A servo lifts a robot's hand by swinging this piece up under a ball bearing on the hand's slide. Gravity keeps the bearing down on it.

Datum: servo axis x = z = 0, z up; y = 0 at the horn's face, positive away from the servo.
- Bearing: 9 mm outside, at y = 8.7 to 12.7. Its centre moves on the upright line x = 47.5, from z = -24.3 to z = 45.6.
- Load on the bearing: 3.3 N down.
- The servo gives 0.26 N·m for seconds. Guide friction takes up to 0.05 of it.
- The side push on the slide should stay under 0.6 of the load.
- Fastening: two M3 screws stand out from the horn, 11 mm either side of the axis, with nuts as spacers. The horn's centre screw (head 5.5 mm) must be reachable.
- A fixed screw head, 5.5 mm across, at x = 37.9, z = -44.2 reaches y = 9.7.

One a year.

The load alone may take 0.21 N·m, so its arm must stay within 63 mm. A straight edge fails: near the top the arm grows to 75 mm, which is 0.25 N·m before friction.

So the running edge gets a track: a crest of 14 mm radius, 57 mm out, between two hollows of 15 mm radius and 2 mm depth. The arm stays between 46 and 62 mm and the push within 31° of upright, while the lever swings from 42° below level to 32.5° above.

I cut it from aluminium angle 20 × 10 × 3, 90 mm long. The narrow leg is the running flange, and the 3 mm wall still leaves 1 mm under the hollows. The bearing runs at the flange's heel, right over the wide leg. Track, taper and holes are milled in one clamping.

The wide leg tapers from x = 30 to 3.5 mm at the tip. Left straight, its lower edge would strike the fixed screw head at the bottom of the stroke. A 7 mm hole gives access to the centre screw.

The part in build123d (millimetres):

```python
"""Lift lever. The slide's bearing runs on the track in the narrow leg; the wide leg tapers to the tip.

Axes of the piece, not of the brief: x runs along the lever from the servo's axis, y down from the running edge
(the servo's axis is at y = 10), z away from the servo. z = 0 sits 9.5 from the horn's face.
"""

from math import sqrt
from build123d import *

WIDE, NARROW, WALL = 20, 10, 1.5
MIDDLE = WIDE / 2
CORNER_R = 3  # for a relief; this lever has none
CLEAR = {2: 2.2, 3: 3.2, 4: 4.3, 10: 10.5}
PIVOT_HOLE, PIVOT_LEAD_IN = 4.2, 4.8  # for a pivot hole; this lever has none
ACCESS_HOLE = 7  # for the horn's centre screw
HORN_HOLES = (8, 11, 14, 17)
LEVER_BOLT = HORN_HOLES[1]
LEVER_TAIL = 20
LEVER_TAPER = 30
LEVER_TIP = 70
LEVER_LAND = 3.5
LEVER_WALL = 3  # angle 20 x 10 x 3, to hold the track
CREST_X, CREST_R, HOLLOW_R, HOLLOW_DEPTH = 57, 14, 15, 2
HOLLOW_OFFSET = sqrt((CREST_R + HOLLOW_R) ** 2 - (CREST_R + HOLLOW_R - HOLLOW_DEPTH) ** 2)
LIFT_LEVER = dict(span=(-LEVER_TAIL, LEVER_TIP), holes=[(0, MIDDLE, ACCESS_HOLE)] + [(s * LEVER_BOLT, MIDDLE, CLEAR[3]) for s in (-1, 1)], section=(WIDE, NARROW, LEVER_WALL))


def drilled_angle(span, holes=(), leg_holes=(), pivot=None, lead_in_inside=False, relief=None, section=(WIDE, NARROW, WALL)):
    """A length of angle with its holes."""
    wide, high, wall = section
    with BuildPart() as angle:
        with BuildSketch(Plane.YZ.offset(span[0])):
            Polygon((0, 0), (wide, 0), (wide, wall), (wall, wall), (wall, high), (0, high), align=None)
        extrude(amount=span[1] - span[0])
        for x, y, d in holes:
            with Locations((x, y, wall)):
                Hole(d / 2, wall)
        for x, z, d in leg_holes:
            with Locations(Plane((x, 0, z), z_dir=(0, -1, 0))):
                Hole(d / 2, wall)
        if pivot:
            with Locations(Plane((*pivot, wall)) if lead_in_inside else Plane((*pivot, 0), z_dir=(0, 0, -1))):
                CounterSinkHole(PIVOT_HOLE / 2, PIVOT_LEAD_IN / 2, wall, 90)
        if relief:
            start, end, kept = relief
            with BuildSketch(Plane.XZ):
                with Locations((start, kept)):
                    RectangleRounded(end - start, high, CORNER_R, align=Align.MIN)
            extrude(amount=-wall, mode=Mode.SUBTRACT)
    return angle.part


with BuildPart() as lever:
    add(drilled_angle(**LIFT_LEVER))
    with BuildSketch():
        Polygon((LEVER_TAPER, WIDE), (LEVER_TIP, LEVER_LAND), (LEVER_TIP, WIDE), align=None)
    extrude(amount=LEVER_WALL, mode=Mode.SUBTRACT)
    crest, hollows = (CREST_X, CREST_R), [(CREST_X + s * HOLLOW_OFFSET, HOLLOW_DEPTH - HOLLOW_R) for s in (-1, 1)]
    with BuildSketch():  # track
        Polygon(crest, *hollows, align=None)
        with Locations(crest):
            Circle(CREST_R, mode=Mode.SUBTRACT)
        with Locations(*hollows):
            Circle(HOLLOW_R)
    extrude(amount=NARROW, mode=Mode.SUBTRACT)

result = lever.part
```
